At the tip of each leg of a pallet stacker, one polyurethane wheel carries up to 5.6 kN. Its axle stays still and must come out with simple tools when the wheel is worn.

- Two side cheeks, 8 mm thick, have in-line holes of 20.2 mm. They measure 106 mm over their outer faces, give or take 2 mm from raw tube.
- The wheel runs on two 6204 bearings (bore 20 mm), whose middles are 34 mm either side of the leg's centre.
- Shim rings, 0 to 4 mm in all, take up the width outside one cheek, under a standard circlip for a 20 mm shaft.
- The axle may stand out 4 mm on the outer side and 8 mm on the pallet side.
- Dirty floors, occasional water; 800 a year.

The fitter must be able to push the axle out once a single circlip is off, so it has a head at one end and a groove at the other. It is turned from C45.

The shank is 19.98 mm, a sliding fit in the bearings. Each bearing carries 2.8 kN, 15 mm from the middle of its cheek: 42,000 / 783 = 54 MPa.

The head is 26 mm across and only 2.5 thick, as it faces outward where the leg may brush a rack. The groove starts 108.3 mm from the head: the 106 mm over the cheeks, a middling 2 mm of shims, and 0.3 of play. With 0 to 4 mm of shims, that one length suits every leg within its tolerance. The groove is 19 mm in diameter and 1.3 wide. Behind it 2.2 mm remain, so the end stands 5.8 mm out. The shank is masked when the rest is powder coated, to keep its fit. Left bare, it would rust into the bearings and no longer push out, so it is greased all over before it goes in.

The part in OpenSCAD (millimetres):

```openscad
// Load axle.

$fn = 96;

PLATE_T = 8;
LEG_W = 90;
AXLE_D = 20;
AXLE_SHIM = 2;  // middling pack under the circlip; 0 to 4 takes up the raw tube's width
AXLE_GRIP = LEG_W + 2 * PLATE_T + AXLE_SHIM + 0.3;

r = AXLE_D / 2 - 0.01;
end = AXLE_GRIP;

rotate_extrude()
    polygon([
        [0, -2.5], [12, -2.5], [13, -1.5], [13, 0], [r, 0],
        [r, end], [9.5, end], [9.5, end + 1.3], [r, end + 1.3],
        [r, end + 2.8], [r - 0.7, end + 3.5], [0, end + 3.5]
    ]);
```
